- Holds a camera and a distance sensor behind a flat window in the side of an inspection probe.
- Datum: centre of the housing's opening, on its outer face; z outward, y along the probe.
- Opening: 46.6 × 57.6 mm, foam-sealed round its edge; four M2.5 threads on a 55 mm square.
- Window: clear sheet 62 × 62 × 2 mm, fixed by the same screws. Window and part together may stand out by 5 mm.
- Camera: board 32 mm square, screw holes on a 28 mm square, parts up to 4.5 mm high on its front, lens 14 mm wide and 18 mm tall, view 130°. Its lens is on the centre.
- Sensor: board 21 × 10 mm, holes 15 mm apart, eye 6 mm wide and 8 mm long. The eye must end within 1 mm of the window, or its echo blinds it.
- Bright lamps stand nearby.
- 120 a year.

Camera and sensor need seats at different depths, which makes a shape with pockets on both sides. At 120 a year a mould is too dear, so it is a PA12 powder print, dyed black against stray light.

A 62 mm square flange, 2.5 mm thick, carries the window. Behind it a box of 46 × 57 mm enters the opening with 0.3 mm a side. The camera screws onto four 5 mm bosses from behind, which clear the parts on its front. Its seat at z = −16.5 puts the lens front at 1.5, 1 mm under the window. The recess is 43 × 54 mm, so its rim stays outside the 130° view.

The shorter sensor would sit too deep on that seat. A turret at y = 21.5 has its seat at z = −6, so the eye ends 0.5 mm from the window. The turret's own top stops at z = 1, below the lens front.

CAD program (FreeCAD, mm):

```python
"""Camera hood."""

import FreeCAD as App
import Part
from FreeCAD import Vector

LEAD_IN = 0.5
CLEAR = {2: 2.2, 2.5: 2.9, 3: 3.4, 4: 4.5, 5: 5.3}
WINDOW_W = 62
WINDOW_CORNER = 3
WINDOW_SCREWS = 55
HOOD_T = 2.5
RECESS, RECESS_DEEP = (43, 54, 4), 12
HOOD_SIDE, HOOD_FLOOR, HOOD_PLAY = 1.5, 2, 0.3
HOOD = (RECESS[0] + 2 * HOOD_SIDE, RECESS[1] + 2 * HOOD_SIDE, RECESS[2] + HOOD_SIDE)
CAMERA_SCREWS = 28
LENS_D = 14
RANGER, RANGER_Y, RANGER_SCREWS, RANGER_EYE_D, RANGER_EYE_L, RANGER_AIR = (21, 10, 2), 21.5, 15, 6, 8, 0.5
BOSS_D = 5.5
BOSS_H = 5
PILOT_HOLE_D = 1.7
HOOD_BACK = HOOD_T - RECESS_DEEP - HOOD_FLOOR
CAMERA_SEAT = HOOD_BACK - BOSS_H
RANGER_SEAT = HOOD_T - RANGER_AIR - RANGER_EYE_L


def corners(width, height, z=0):
    return [(x * width / 2, y * height / 2, z) for x in (-1, 1) for y in (-1, 1)]


def grown(outline, by):
    """Width, height and corner radius of a rounded rectangle, larger all round."""
    width, height, corner = outline
    return width + 2 * by, height + 2 * by, corner + by


def rounded_block(outline, bottom, top, y=0):
    """Block with rounded upright edges, centred on (0, y)."""
    width, height, corner = outline
    block = Part.makeBox(width, height, top - bottom, Vector(-width / 2, y - height / 2, bottom))
    middle = (bottom + top) / 2
    upright = [e for e in block.Edges if abs(e.CenterOfMass.z - middle) < 1e-4]
    return block.makeFillet(corner, upright)


HOOD_SCREWS = corners(CAMERA_SCREWS, CAMERA_SCREWS, CAMERA_SEAT) + [(x * RANGER_SCREWS / 2, RANGER_Y, RANGER_SEAT) for x in (-1, 1)]

flange = rounded_block((WINDOW_W, WINDOW_W, WINDOW_CORNER), 0, HOOD_T)
body = rounded_block(HOOD, HOOD_BACK, 0)
body = body.makeChamfer(LEAD_IN, [e for e in body.Edges if abs(e.CenterOfMass.z - HOOD_BACK) < 1e-4])
recess = rounded_block(RECESS, HOOD_BACK + HOOD_FLOOR, HOOD_T)
hood = flange.fuse(body).removeSplitter().cut(recess)

# A turret brings the distance sensor's eye up to the pane, whose echo would else blind it
turret = rounded_block(grown(RANGER, HOOD_PLAY + HOOD_SIDE), HOOD_BACK + HOOD_FLOOR, HOOD_T - RANGER_AIR - 1, RANGER_Y)
hood = hood.fuse(turret.common(recess)).removeSplitter()
hood = hood.cut(rounded_block(grown(RANGER, HOOD_PLAY), HOOD_BACK, RANGER_SEAT, RANGER_Y))

# Bosses for the camera
bosses = [Part.makeCylinder(BOSS_D / 2, BOSS_H, Vector(*p)) for p in corners(CAMERA_SCREWS, CAMERA_SCREWS, CAMERA_SEAT)]
hood = hood.fuse(bosses).removeSplitter()

holes = [Part.makeCylinder(PILOT_HOLE_D / 2, BOSS_H + 0.8, Vector(*p)) for p in HOOD_SCREWS]
bottom = CAMERA_SEAT - 1
through = HOOD_T + 1 - bottom
holes.append(Part.makeCylinder(LENS_D / 2 + HOOD_PLAY, through, Vector(0, 0, bottom)))
holes.append(Part.makeCylinder(RANGER_EYE_D / 2 + HOOD_PLAY, through, Vector(0, RANGER_Y, bottom)))
for p in corners(WINDOW_SCREWS, WINDOW_SCREWS, bottom):
    holes.append(Part.makeCylinder(CLEAR[2.5] / 2, through, Vector(*p)))
for hole in holes:
    hood = hood.cut(hole)

result = hood.removeSplitter()
Part.show(result)
```
